Cover the stem of an outdoor refrigeration valve. The cap keeps ice and dirt off and holds 45 bar should the stem seals leak. Mechanics take it off with an 18 mm spanner and refit it.

All heights are from the flat seat on the brass neck, which is 18.5 mm across:
- a groove, 12 mm at its root, from 0 to 2 mm, with a 12 x 1.5 mm O-ring;
- an M14 x 1 external thread from 2 to 7.5 mm;
- a 12.7 mm collar up to 10 mm;
- a stop pin whose tips swing at 6.1 mm radius between 7.7 and 10.2 mm;
- the stem, 7.94 mm across, up to 15.5 mm.

The top may not rise above 20 mm. Quantity 50,000 a year.

Hexagon bar would lose the metal round the narrow crown as chips, so the cap is hot forged in brass CW617N, then faced, bored and tapped.

The hexagon is 17.8 mm across flats just above the mouth and tapers 1.5 degrees so that it leaves the die. The wall over the M14 thread is 1.9 mm low down and 1.7 mm at the thread's end.

From the mouth up, a 14.5 mm bore squeezes the O-ring by 0.25 mm, or 17 per cent, with a small lead-in. The thread follows, then 13 mm of bore to 11 mm height, which clears the pin's tips by 0.4 mm. A 9 mm bore reaches 16.2 mm, 0.7 mm above the stem. Above the hexagon the outside narrows to a 12.5 mm crown, and the top is at 19.7 mm. If the stem seals leak, the thread holds 4.5 × 165 mm² = 740 N.

The model, in OpenSCAD:

```openscad
// Seal cap.

$fn = 96;
eps = 0.01;

STOCK = 1;
DRAFT = 3;
BLEND = 0.8;
CAP_THREAD = 14;
PITCH = 1;
CAP_AF = 17.8;
CAP_H = 19.7;
CAP_DRAFT = 1.5;
CAP_CORNER = 2;
BAND_D = 17.6;
BAND_H = 1;
CONE_D = 21;
CONE_START = 10.2;
CROWN_D = 12.5;
CROWN_START = 14.6;
SEAL_BORE = 14.5;
SEAL_LEAD = 0.25;
SEAL_DEPTH = 2.2;
CAP_TAPPED = 9;
CAP_DRILLED = 11;
CROWN_BORE = 9;
CROWN_DEPTH = 16.2;

function slope(degrees) = tan(degrees);

// Arc of radius r that rounds the corner b between a and c.
function fillet(a, b, c, r, steps = 24) =
    let (
        u = (a - b) / norm(a - b),
        v = (c - b) / norm(c - b),
        half = acos(u * v) / 2,
        centre = b + (u + v) / norm(u + v) * r / sin(half),
        first = b + u * r / tan(half) - centre,
        start = atan2(first[1], first[0]),
        sweep = -sign(cross(u, v)) * (180 - 2 * half)
    )
    [for (i = [0:steps]) let (t = start + sweep * i / steps) centre + r * [cos(t), sin(t)]];

module rounded_hexagon(across_flats) {
    offset(r = CAP_CORNER)
        offset(delta = -CAP_CORNER)
            circle(d = across_flats / cos(30), $fn = 6);
}

// Parted below the mouth, which has stock.
module seal_cap_forging() {
    across_flats = CAP_AF + 2 * (BAND_H + STOCK) * slope(CAP_DRAFT);
    // shoulder cone and crown
    shoulder = [CONE_D / 2, CONE_START];
    crown = [
        [CROWN_D / 2, CROWN_START],
        [CROWN_D / 2 - (CAP_H - CROWN_START) * slope(DRAFT), CAP_H]
    ];

    intersection() {
        hull() {
            translate([0, 0, -STOCK])
                linear_extrude(eps)
                    rounded_hexagon(across_flats);
            translate([0, 0, CAP_H])
                linear_extrude(eps)
                    rounded_hexagon(across_flats - 2 * (CAP_H + STOCK) * slope(CAP_DRAFT));
        }
        rotate_extrude()
            polygon(concat(
                [[0, -STOCK], [CONE_D / 2, -STOCK], shoulder],
                fillet(shoulder, crown[0], crown[1], CAP_CORNER),
                fillet(crown[0], crown[1], [0, CAP_H], BLEND),
                [[0, CAP_H]]
            ));
    }
}

// the turned band at the mouth, the seal's bore, the thread and room for the stem
module turning() {
    rotate_extrude()
        polygon([
            [0, -STOCK - eps],
            [CAP_AF, -STOCK - eps],
            [BAND_D / 2 + 2, BAND_H + 2 * slope(30)],
            [BAND_D / 2, BAND_H],
            [BAND_D / 2, 0],
            [SEAL_BORE / 2 + SEAL_LEAD, 0],
            [SEAL_BORE / 2, 2 * SEAL_LEAD],
            [SEAL_BORE / 2, SEAL_DEPTH],
            [CAP_THREAD / 2, SEAL_DEPTH],
            [CAP_THREAD / 2, CAP_TAPPED],
            [(CAP_THREAD - PITCH) / 2, CAP_TAPPED],
            [(CAP_THREAD - PITCH) / 2, CAP_DRILLED],
            [CROWN_BORE / 2, CAP_DRILLED],
            [CROWN_BORE / 2, CROWN_DEPTH],
            [0, CROWN_DEPTH + CROWN_BORE / 2 * slope(20)]
        ]);
}

difference() {
    seal_cap_forging();
    turning();
}
```
